A small inspection camera tilts by letting its motor's pinion walk round a gear that stands still. You are designing that fixed gear, 40 a year.

It sits on the inner end of a fixed 8 mm stainless journal; call that end z = 0, with z running outward. The pinion has 16 teeth of module 0.5, lies at z = 5 to 10, and its axis is 18 mm from the journal's. A plate that carries the motor reaches to 11 mm from the axis, up to z = 3. A position switch on it ends at z = 4.5 and looks for a 3 x 4 magnet at a radius of 11. A bush starts at z = 10.5.

Peak torque is 0.6 N m. The fitter reaches the gear from the side opposite the magnet. The inside is dry and gets no later greasing.

Centres of 18 mm with a 16-tooth pinion of module 0.5 give 56 teeth. Brass C360 turns and hobs cleanly. The pinion is brass too, so wear is to be tested.

The motor's plate stands in the way of a plain disc, so the gear has a hub 16 across and 6 long that passes 3 mm clear of it. The toothed disc, 29 across and 4 wide, follows behind. It covers z = 5.5 to 9.5, inside the pinion's width and 1 mm short of the bush.

The magnet sits in a 3.1 hole through the disc, 1 mm from the switch. Opposite it, an M3 set screw in the hub locks the gear to the journal, so its zero can be set before tightening.

At 0.6 N m the teeth bear 0.6 / 0.014 = 43 N, or about 50 MPa at the root.

CAD program (build123d, mm):

```python
"""Tilt gear. Here z = 0 is the hub's free end, 0.5 mm inward of the journal's end."""

from functools import cache
from math import acos, cos, degrees, radians, sin, tan
from build123d import *

BACKLASH = 0.08  # of cut teeth, in modules
gear_rim = lambda module, teeth, face: [(module * (teeth + 2), z) for z in face]
MAGNET_L = 4
MAGNET_SEAT = 3.1
TILT_INDEX_R = 11
SMALL_MODULE = 0.5
TILT_TEETH = 56
TILT_FACE = (6, 10)
TILT_GEAR = [(8, 0, 0.3), (16, 0, 0.3), (16, TILT_FACE[0]), *gear_rim(SMALL_MODULE, TILT_TEETH, TILT_FACE), (8, TILT_FACE[1], 0.3)]
X = Vector(1, 0, 0)
Z = Vector(0, 0, 1)
DOWN = (Align.CENTER, Align.CENTER, Align.MAX)
BOTH = (-1, 1)


def frame(origin, z=Z, x=None, y=None):
    """A place with its z, and its x or y, along the given ways."""
    return Plane(origin, x_dir=x if y is None else Vector(y).cross(Vector(z)), z_dir=z).location


def rounded_path(points, closed=True):
    """Edges through points (x, y), or (x, y, radius) where the corner is round."""
    at, runs = [Vector(p[0], p[1]) for p in points], []
    for k, p in enumerate(points):
        if len(p) < 3 or not p[2]:
            runs.append([at[k]])
            continue
        a, b = (at[k - 1] - at[k]).normalized(), (at[(k + 1) % len(at)] - at[k]).normalized()
        half = acos(a.dot(b)) / 2
        runs.append([at[k] + a * (p[2] / tan(half)), at[k] + (a + b).normalized() * (p[2] / sin(half) - p[2]), at[k] + b * (p[2] / tan(half))])
    edges = []
    for k, run in enumerate(runs):
        after = runs[(k + 1) % len(runs)][0]
        edges += [Edge.make_three_point_arc(*run)] if len(run) == 3 else []
        edges += [Edge.make_line(run[-1], after)] if (closed or k + 1 < len(runs)) and (after - run[-1]).length > 1e-6 else []
    return edges


def outline(points):
    return Face(Wire(rounded_path(points)))


def chamfered(profile):
    """Radii and heights of a turned profile whose corners are (diameter, z) or (diameter, z, chamfer)."""
    at, out = [Vector(p[0] / 2, p[1]) for p in profile], []
    for k, p in enumerate(profile):
        out += [at[k] + (at[n % len(at)] - at[k]).normalized() * p[2] for n in (k - 1, k + 1)] if len(p) > 2 else [at[k]]
    return [(p.X, p.Y) for p in out]


def turned(profile):
    revolve(Plane.XZ * outline(chamfered(profile)), Axis.Z)


def slab(face, low, high, mode=Mode.ADD):
    """The face, raised from low to high at each current place."""
    add(Solid.extrude(face.moved(Pos(0, 0, low)), Z * (high - low)), mode=mode)


def bore(d, depth, lead=0):
    Cylinder(d / 2, depth, align=DOWN, mode=Mode.SUBTRACT)
    if lead:
        Cone(d / 2, d / 2 + lead, lead, align=DOWN, mode=Mode.SUBTRACT)


def flank(module, teeth, backlash):
    """Radius and half angle along an involute flank of 20 degrees, from root to tip."""
    pitch = module * teeth / 2
    base, root = pitch * cos(radians(20)), pitch - 1.25 * module
    involute = lambda r: degrees(tan(a := acos(min(base / r, 1))) - a)
    radii = [max(base, root) + (pitch + module - max(base, root)) * k / 3 for k in range(4)]
    return [(r, 90 / teeth - degrees(backlash / 2 / pitch) + involute(pitch) - involute(r)) for r in [root] * (root < base) + radii]


def gear_outline(module, teeth):
    """Spur teeth, the first on +x."""
    side, edges = flank(module, teeth, BACKLASH * module), []
    at = lambda r, a: Vector(r * cos(radians(a)), r * sin(radians(a)))
    for k in range(teeth):
        a = 360 * k / teeth
        for way in BOTH:
            points = [at(r, a + way * half) for r, half in side]
            edges += [Edge.make_line(*points[:2])] * (len(points) > 4) + [Edge.make_three_point_arc(points[-4], points[-2], points[-1])]
        edges += [Edge.make_line(at(side[-1][0], a - side[-1][1]), at(side[-1][0], a + side[-1][1])), Edge.make_line(at(side[0][0], a + side[0][1]), at(side[0][0], a + 360 / teeth - side[0][1]))]
    return Face(Wire(edges))


def cut_teeth(module, teeth, low, high):
    slab(Face(Wire.make_circle(module * (teeth + 4) / 2), [gear_outline(module, teeth).outer_wire()]), low, high, Mode.SUBTRACT)


@cache
def make_tilt_gear():
    with BuildPart() as part:
        turned(TILT_GEAR)
        cut_teeth(SMALL_MODULE, TILT_TEETH, *TILT_FACE)
        with Locations((-TILT_INDEX_R, 0, TILT_FACE[1])):
            bore(MAGNET_SEAT, MAGNET_L)
        with Locations(frame((8, 0, 3), X)):
            bore(3, 8)
    return part.part


result = make_tilt_gear()
```
